- Needed: the long member of an end carriage, which carries one end of a travelling bridge on two wheels.
- Datum: the member's centre. Wheel axes lie 1,650 mm either side of it.
- Each wheel sits between two 16 mm side plates, 350 mm wide, centred on the wheel axis. Their outer faces are 200 mm apart, and their tops lie 150 mm above the datum.
- On the inner side, two girder pads, 520 wide and 260 high, are centred 1,160 mm either side of the datum, at its height. Each brings 37 kN down.
- At the middle of the outer side sits a sensor or a towing arm, held by two M8 screws 80 mm apart lengthwise.
- Indoor use, 12 a year.

Between wheel and girder pad the lever is 1,650 - 1,160 = 490 mm, so the member bends under 37 kN x 0.49 m = 18 kN m. A hollow section 200 x 300 x 8 mm, standing on edge, has a section modulus of about 634 cm³ and sees 29 MPa.

The sizes follow the neighbours as much as the load. At 200 mm wide, its sides lie flush with the wheel plates. At 300 mm high, with 16 mm corner radii as drawn, it leaves a flat of 268 mm for the 260 mm pads. EN 10219 allows radii of up to 24 mm at this wall, which leave 252 mm; a pad's upper and lower edges then stand 0.3 mm off the corners, and the welds bridge that. It ends where the wheel plates begin, so it is 3,300 - 350 = 2,950 mm long.

That makes it a sawn length of S355 section with square ends. The only other work is two M8 threads in the outer wall, 40 mm either side of the middle. The 8 mm wall gives them one diameter of thread, and both carriages get them, whichever device they carry.

The part in build123d (millimetres):

```python
"""Carriage beam. The origin is the middle of one end, and the beam runs along +Z; +Y is up, and +X is the outer side."""

from collections import namedtuple
from build123d import *

Section = namedtuple("Section", "w h wall")
WHEEL_X = 1650
CARRIAGE = Section(200, 300, 8)
CHEEK_W = 350
CARRIAGE_L = 2 * WHEEL_X - CHEEK_W
CARRIAGE_TAPS = 80  # between the two screws of the towing arm or the sensor


def box_section(size):
    """Cold-formed hollow section, EN 10219, drawn with outside corners of twice the wall."""
    with BuildSketch() as section:
        RectangleRounded(size.w, size.h, 2 * size.wall)
        RectangleRounded(size.w - 2 * size.wall, size.h - 2 * size.wall, size.wall, mode=Mode.SUBTRACT)
    return section.sketch


with BuildPart() as beam:
    extrude(box_section(CARRIAGE), CARRIAGE_L)
    with Locations(Location((CARRIAGE.w / 2, 0, CARRIAGE_L / 2), (0, 90, 0))):
        with GridLocations(CARRIAGE_TAPS, 0, 2, 1):
            Hole(8 / 2, 2 * CARRIAGE.wall)  # M8 in the outer wall

result = beam.part
```
